A servo moves an aeroplane's elevator through a short ball link. This part is the lever on the elevator. Datum: the hinge line, at the elevator's underside.

- Elevator: 5 mm rigid foam, bevelled at the front so that its top face begins 3 mm behind the hinge. It may be slotted. Its faces carry 0.1 mm glass cloth, which is cut away where the horn stands.
- Below it lies a 1 mm stiff plate, from 6.5 to 22 mm behind the hinge, which can take the load.
- Servo: 0.18 N m at stall, on a 14 mm arm whose ball stands 27.5 mm up, ahead of the hinge.
- Link ball: 6 mm long, held by an M2 screw from the side.
- At least 0.3 N m at the elevator, over 20° up and down.
- Outdoors, dry. Three a year.

At stall the servo pushes with 0.18 / 0.014 = 13 N. To make 0.3 N m of that, the ball must stand at least 23 mm from the hinge. I put it at 27 mm, which also brings the link almost level with the servo's arm.

The horn is drilled and routed from 1.5 mm phenolic laminate, stiff and thin enough for a narrow slot. The foam cannot hold a lever, so a 10 mm wide root goes right through it and into the plate below. Shoulders 3 mm wide on each side rest on the top face and set the height. They start 6 mm behind the hinge, clear of the bevel. The two inner corners between root and shoulders have a radius of 1 mm, which a 2 mm router cutter leaves. They should stay round, as the root bends most there and a sharp corner would start a crack; instead the top edge of the foam's slot is bevelled with a knife at both ends, at 45° and out to 1 mm from the root, or the shoulders may not sit down on the foam. The outer 2 mm of each shoulder still rests on it.

Where the root enters the elevator the bending is 13 N × 22 mm, about 11 MPa, with the elevator level. At 20° down the servo's arm has swung about 42° and pushes with 19 N, on a lever of 23 mm: about 18 MPa. The laminate bears about 100 MPa. The blade narrows from there to a 3 mm radius round the 2.1 mm hole.

CAD program (FreeCAD, mm):

```python
"""Elevator horn."""

import math
import FreeCAD as App
import Part
from FreeCAD import Vector

THIN_PLY = 1
LAMINATE = 1.5
CLOTH = 0.1
M2_CLEAR = 2.1
HORN_SHOULDER = 3
HORN_CORNER_R = 1  # left by a 2 mm cutter; the foam's slot is bevelled to clear it
TAIL_T = 5
ELEVATOR_HORN = (6, 27)
ELEVATOR_HORN_BASE = (9, 19)


def blade(left, right, tip, radius):
    """A point that stands on the line from left to right, and ends in an arc about tip."""
    hand = 1 if tip[1] > left[1] else -1

    def touch(corner, way):
        angle = math.atan2(corner[1] - tip[1], corner[0] - tip[0]) + way * math.acos(radius / math.dist(corner, tip))
        return Vector(tip[0] + radius * math.cos(angle), tip[1] + radius * math.sin(angle), 0)

    start, end = touch(left, -hand), touch(right, hand)
    sides = Part.makePolygon([start, Vector(*left, 0), Vector(*right, 0), end])
    arc = Part.Arc(end, Vector(tip[0], tip[1] + hand * radius, 0), start).toShape()
    return Part.Face(Part.Wire(sides.Edges + [arc]))


front, rear = ELEVATOR_HORN_BASE
root = Part.makeBox(rear - front, TAIL_T + CLOTH + THIN_PLY, LAMINATE, Vector(front, -CLOTH - THIN_PLY, 0))
horn = blade((front - HORN_SHOULDER, TAIL_T), (rear + HORN_SHOULDER, TAIL_T), ELEVATOR_HORN, 3)
horn = horn.extrude(Vector(0, 0, LAMINATE))
horn = horn.fuse(root).removeSplitter()
horn = horn.cut(Part.makeCylinder(M2_CLEAR / 2, LAMINATE + 2, Vector(*ELEVATOR_HORN, -1)))

# between root and shoulders
corners = [Vector(x, TAIL_T, LAMINATE / 2) for x in (front, rear)]
edges = [e for e in horn.Edges if any(e.CenterOfMass.distanceToPoint(c) < 0.001 for c in corners)]
horn = horn.makeFillet(HORN_CORNER_R, edges)

result = horn
Part.show(result)
```
